Design the front skin of a vacuum oven's steel control panel, which lies in a recess 111 mm wide and 385 mm high, is wiped with isopropanol and pressed by gloved fingers over two keys. Measured right and up from the gauge's centre, it must let through the 52 mm gauge case, valve threads of 12 mm at (−26, 53) and 16 mm at (20, 53), a 37 × 19 × 0.5 mm display window at (0, −71), a rocker switch at (−16, −130) with barbs 23.2 mm wide under a 25 × 31 mm bezel, 8 mm lamps at (23, −130) and (27, −202), and 10 mm bushes at (27, −165) and (−11, −181). The last bush carries a 32 mm knob that turns 270 degrees and needs a scale; the keys lie at (±8.5, −92.5), behind a 40 × 20 mm opening in the steel. Yearly need: 400.

Over the keys the skin has to bend under a finger and still keep liquid out, so it runs unbroken across that opening. Polycarbonate film 0.5 mm thick does this, and it is as thick as the display window, which therefore lies flush. Its resistance to repeated isopropanol wiping is to be tested.

Bare, the skin hides the keys: nothing shows where they lie or which is which. So each key has a sign, 5 mm wide: a minus for the left one and a plus for the right. The controller's designer is asked to let the left key lower the set temperature and the right key raise it. Engraving would weaken the film where it bends, so the signs lie over the steel below the opening, centred at (±8.5, −109.5) and engraved 0.3 mm deep like the scale. That is 17 mm below the keys, and a finger presses where the sign is, so above each sign a small triangle points up to its key, which lies halfway between the triangle's tip and the display window. The marks stay 1.5 mm clear of the opening and 4.5 mm clear of the switch's bezel.

The outline is 92 × 302 mm with 12 mm corners, which takes in every control and stays inside the recess. A laser cuts it, so outline and openings need no tool.

Round holes and the window's opening have 0.3 mm of play. The switch's opening is 23.6 × 29 mm: the barbs pass through, and the bezel still covers the edge by 0.7 mm or more.

The scale has 51 marks over 270 degrees, every fifth one longer. They start at 17 mm radius, 1 mm outside the knob, and are engraved 0.3 mm deep, so wiping can't take them off as it could a print.

CAD program (CadQuery, mm):

```python
"""Overlay, front face up (+Z). The origin lies 58 mm right of the gauge's centre and 322 mm below it."""

import cadquery as cq

FILM = 0.5
GAP = 0.3
PANEL_X = -58
VENT, VACUUM, GAUGE, DISPLAY = (-84, 375), (-38, 375), (PANEL_X, 322), (PANEL_X, 251)
FILTER = (37, 19, FILM)
SWITCH, LIMIT, GREEN, RESET, RED = (-74, 192), (-69, 141), (-35, 192), (-31, 157), (-31, 120)
OVERLAY = (92, 302)
OVERLAY_Z = 258
SIGNS = [(PANEL_X + u, 212.5) for u in (-8.5, 8.5)]  # 17 mm below the keys, over steel
DIAL_R = 17
DIAL_TURN = 270
TICKS = [(DIAL_TURN * (k / 50 - 0.5), 3 if k % 5 else 5) for k in range(51)]  # angle from the top, length
LARGE = 10
SMALL = 6
VACUUM_VALVE, VENT_VALVE = (LARGE, 22, 16, 8), (SMALL, 16, 12, 6)  # tube, body, bonnet thread, stem


def control_holes():
    holes = cq.Workplane("XY")
    for at, d in ((VENT, VENT_VALVE[2]), (VACUUM, VACUUM_VALVE[2]), (GAUGE, 52), (LIMIT, 10), (GREEN, 8), (RED, 8), (RESET, 10)):
        holes = holes.moveTo(*at).circle(d / 2 + 0.15)
    return holes.extrude(FILM)


overlay = (
    cq.Workplane("XY")
    .box(*OVERLAY, FILM, centered=(True, True, False))
    .edges("|Z")
    .fillet(12)
    .translate((PANEL_X, OVERLAY_Z, 0))
    .cut(control_holes())
    .cut(cq.Workplane("XY").moveTo(*SWITCH).rect(23.6, 29).extrude(FILM))
    .cut(cq.Workplane("XY").moveTo(*DISPLAY).rect(FILTER[0] + GAP, FILTER[1] + GAP).extrude(FILM))
)

ticks = cq.Sketch()
for angle, long in TICKS:
    turn = cq.Location((0, 0, 0), (0, 0, 1), angle)
    ticks = ticks.push([turn * cq.Location((0, DIAL_R + long / 2, 0))]).rect(0.3, long)
dial = cq.Workplane("XY", origin=(*LIMIT, FILM)).placeSketch(ticks).extrude(-0.3)

signs = cq.Workplane("XY", origin=(0, 0, FILM)).pushPoints(SIGNS).rect(5, 1).extrude(-0.3)
signs = signs.union(cq.Workplane("XY", origin=(*SIGNS[1], FILM)).rect(1, 5).extrude(-0.3))  # makes the right one a plus
for at in SIGNS:  # a triangle points up to each key
    pointer = cq.Workplane("XY", origin=(*at, FILM)).polyline([(-1.5, 3.5), (1.5, 3.5), (0, 5.5)]).close().extrude(-0.3)
    signs = signs.union(pointer)

result = overlay.cut(dial).cut(signs)
```
